The front of a parking disc clock, 110 × 150 mm by regulation, carries all other pieces and shows three hours (90°) of a dial's scale, radii 18 to 31 mm, below its axis. From the face's centre, seen from behind, and depths from its front: the 72 mm dial turns at (0, 17.5), 2.6 deep; a 1 mm clock pin on its axis ends 0.5 deep. A back panel lies 4.5 deep, with 2 mm pegs 2.8 long at (±45, ±21), (±45, ±63), (0, −63). A carrier lies 6 deep, with 4.6 mm seats 0.5 deep and 2 × 6 thread-forming screws, heads 7.5 deep, at (0, 60) and (0, −25). On the lower turns a lever, bore 4.6, 2.2 deep, ±27.7°. Its sprung 1.6 mm nose, 27 mm out and 58° below +x at mid-swing, on an arm running clockwise, must click at both ends. It sees 70 °C; 100,000 yearly.

One piece that carries everything, at this volume and 70 °C, is an ABS injection moulding: a 2 mm face with a 7 mm rim, drafted 1°. The window spans 100° from radius 17 to 32, with a 0.8 mm bevel to the front, and a sunk pointer stands above it.

Nine sockets have hexagon holes 1.9 mm across flats, so a 2 mm round peg crushes only the flats and presses in easily. Ribs along the rim carry the panel's edge at the same height.

Both screw bosses are 4.4 mm across and enter the carrier's seats. Their 1.6 mm pilot holes run to 1 mm from the front, which keeps thick plastic from sinking the face and gives 3.4 mm of full thread. The lower boss has a 0.2 mm shoulder for the lever.

The detent track rises 1.5 and 1.2 mm to a crest before each end, then falls away, so the nose presses the lever on its stop. The flank is 45° where the nose trails on leaving and 18° where it leads, since a leading nose climbs harder. A 2.5 mm hole clears the clock pin.

The part in CadQuery (millimetres):

```python
"""Face plate."""

from math import asin, cos, degrees, radians, sin
import cadquery as cq

WIDTH, HEIGHT, CORNER_R = 110, 150, 8
RIM_H, RIM_W, RIM_EDGE_R = 7, 1.5, 0.5
FACE_T = 2
WALL, RIB = 1.5, 1.2  # back panel's thickness and the window's corner radius; detent track's thickness
DRAFT, RIB_DRAFT = 1, 0.6
PANEL_Z = 4.5
ROOT_R = 0.3  # where ribs, pegs and bosses meet their wall
LEDGE_T, LEDGE_L, LEDGE_PITCH, LEDGES = 1, 2.5, 21, (5, 7)  # ribs under the back panel's edge
PEG_D = 2
PEG_LEAD = 0.3
SOCKET_D, SOCKET_AF, SOCKET_DEPTH = 4.4, 1.9, 3  # a round peg crushes the flats of a hexagon socket
PEGS = [(x, y) for x in (-45, 45) for y in (-63, -21, 21, 63)] + [(0, -63)]
AXIS_Y = 17.5  # dial and movement
PIN_HOLE_D = 2.5  # clears the movement's seconds pin
WINDOW_R0, WINDOW_R1, WINDOW_ANGLE, WINDOW_BEVEL = 17, 32, 100, 0.8
POINTER_W, POINTER_L, POINTER_DEPTH = 10, 12, 0.4
RECESS_W = 16.4
SCREW_R = 42.5  # from the dial's axis
SEAT_DEPTH = 0.5
BOSS_D, PILOT_D, PILOT_DEPTH = 4.4, 1.6, 5.5
PIVOT_Y = AXIS_Y - SCREW_R  # the lower boss is the lever's pivot
SCREWS = [(0, AXIS_Y + SCREW_R), (0, PIVOT_Y)]
CARRIER_Z = PANEL_Z + WALL
LEVER_GAP = 0.2
HANDLE_L = 14
TIP_D = 3.4
SWING = degrees(asin((RECESS_W - TIP_D) / 2 / HANDLE_L))  # to each side, until the handle's tip meets the side of its recess in the back panel
EYE_D = 7.6
NOSE_ANGLE = -58
NOSE_R, NOSE_D = 27, 1.6
TRACK_R = NOSE_R + NOSE_D / 2
CRESTS = [(-1, 1.5, 2.2, 45), (1, 1.2, 4.5, 18)]  # clockwise end, then the other, seen from behind: side, lift, degrees before the lever's stop, flank angle
FLANK_L, CREST_R = 3, 0.4


def polar(radius, angle, centre=(0, 0)):
    return (centre[0] + radius * cos(radians(angle)), centre[1] + radius * sin(radians(angle)))


def outline(inset):
    """The body's outline, drawn in by inset."""
    return cq.Sketch().rect(WIDTH - 2 * inset, HEIGHT - 2 * inset).vertices().fillet(CORNER_R - inset)


def at(z):
    """A workplane at this height."""
    return cq.Workplane("XY", origin=(0, 0, z))


def detent_track():
    """The rib that the lever's nose rides on, about the pivot."""
    height = PANEL_Z - FACE_T
    crests, ends, beyond = [], [], []
    for side, lift, before, flank in CRESTS:
        angle = NOSE_ANGLE + side * (SWING - before)
        crests.append(polar(TRACK_R - lift, angle))
        ends.append(polar(FLANK_L, angle + side * (90 - flank), crests[-1]))
        beyond.append(polar(10 * RIB, angle - side * flank, ends[-1]))

    def running_line():
        return (
            cq.Workplane("XY")
            .moveTo(*ends[0])
            .lineTo(*crests[0])
            .radiusArc(polar(TRACK_R, NOSE_ANGLE), -TRACK_R)
            .radiusArc(crests[1], -TRACK_R)
            .lineTo(*ends[1])
        )

    # The rib lies on the far side of the line from the pivot
    far_side = running_line().lineTo(*beyond[1]).lineTo(*beyond[0]).close().extrude(height)
    track = running_line().offset2D(RIB).extrude(height).intersect(far_side)
    for x, y in crests:
        track = track.edges(cq.selectors.NearestToPointSelector((x, y, height / 2))).fillet(CREST_R)
    return track


plate = (
    at(RIM_H)
    .placeSketch(outline(0))
    .extrude(-RIM_H, taper=DRAFT)
    .faces("<Z")
    .edges()
    .fillet(FACE_T)
    .cut(at(RIM_H).placeSketch(outline(RIM_W)).extrude(FACE_T - RIM_H, taper=DRAFT))
    .faces(">Z")
    .edges()
    .fillet(RIM_EDGE_R)
)

# Sockets for the back panel's pegs
plate = plate.union(
    at(FACE_T).pushPoints(PEGS).circle(SOCKET_D / 2).extrude(PANEL_Z - FACE_T, taper=RIB_DRAFT)
)

# Screw bosses; the lower one has a shoulder for the lever
plate = plate.union(
    at(FACE_T)
    .pushPoints(SCREWS)
    .circle(BOSS_D / 2)
    .extrude(CARRIER_Z + SEAT_DEPTH - FACE_T, taper=RIB_DRAFT)
)

# Detent track
plate = plate.union(detent_track().translate((0, PIVOT_Y, FACE_T)))
plate = plate.edges().filter(lambda edge: abs(edge.Center().z - FACE_T) < 0.001).fillet(ROOT_R)

plate = plate.union(at(FACE_T).center(0, PIVOT_Y).circle(EYE_D / 2).extrude(LEVER_GAP))
plate = (
    plate.copyWorkplane(at(CARRIER_Z + SEAT_DEPTH))
    .pushPoints(SCREWS)
    .hole(PILOT_D, PILOT_DEPTH)
)
plate = plate.cut(
    at(PANEL_Z).pushPoints(PEGS).polygon(6, SOCKET_AF / cos(radians(30))).extrude(-SOCKET_DEPTH)
)
plate = (
    plate.copyWorkplane(at(PANEL_Z))
    .pushPoints(PEGS)
    .cskHole(SOCKET_AF / 2, PEG_D + 2 * PEG_LEAD, 90, SOCKET_DEPTH)
)
plate = plate.union(
    at(FACE_T)
    .rarray(LEDGE_PITCH, HEIGHT - RIM_W - LEDGE_L, LEDGES[0], 2)
    .rect(LEDGE_T, LEDGE_L)
    .rarray(WIDTH - RIM_W - LEDGE_L, LEDGE_PITCH, 2, LEDGES[1])
    .rect(LEDGE_L, LEDGE_T)
    .extrude(PANEL_Z - FACE_T, taper=RIB_DRAFT)
)

# Fan-shaped window with a bevel to the front, and the pointer above it
left, right = -90 - WINDOW_ANGLE / 2, -90 + WINDOW_ANGLE / 2
window = (
    cq.Workplane("XY", origin=(0, AXIS_Y, 0))
    .moveTo(*polar(WINDOW_R0, left))
    .lineTo(*polar(WINDOW_R1, left))
    .threePointArc((0, -WINDOW_R1), polar(WINDOW_R1, right))
    .lineTo(*polar(WINDOW_R0, right))
    .threePointArc((0, -WINDOW_R0), polar(WINDOW_R0, left))
    .close()
    .extrude(FACE_T)
    .edges("|Z")
    .fillet(WALL)
)
plate = plate.cut(window)
plate = plate.newObject(plate.faces("<Z").val().innerWires()).edges().chamfer(WINDOW_BEVEL)
plate = plate.cut(
    cq.Workplane("XY", origin=(0, AXIS_Y - WINDOW_R0 + 2 * WINDOW_BEVEL, 0))
    .polyline([(0, 0), (POINTER_W / 2, POINTER_L), (-POINTER_W / 2, POINTER_L)])
    .close()
    .extrude(POINTER_DEPTH)
)
plate = plate.copyWorkplane(at(FACE_T)).pushPoints([(0, AXIS_Y)]).hole(PIN_HOLE_D)

result = plate
```
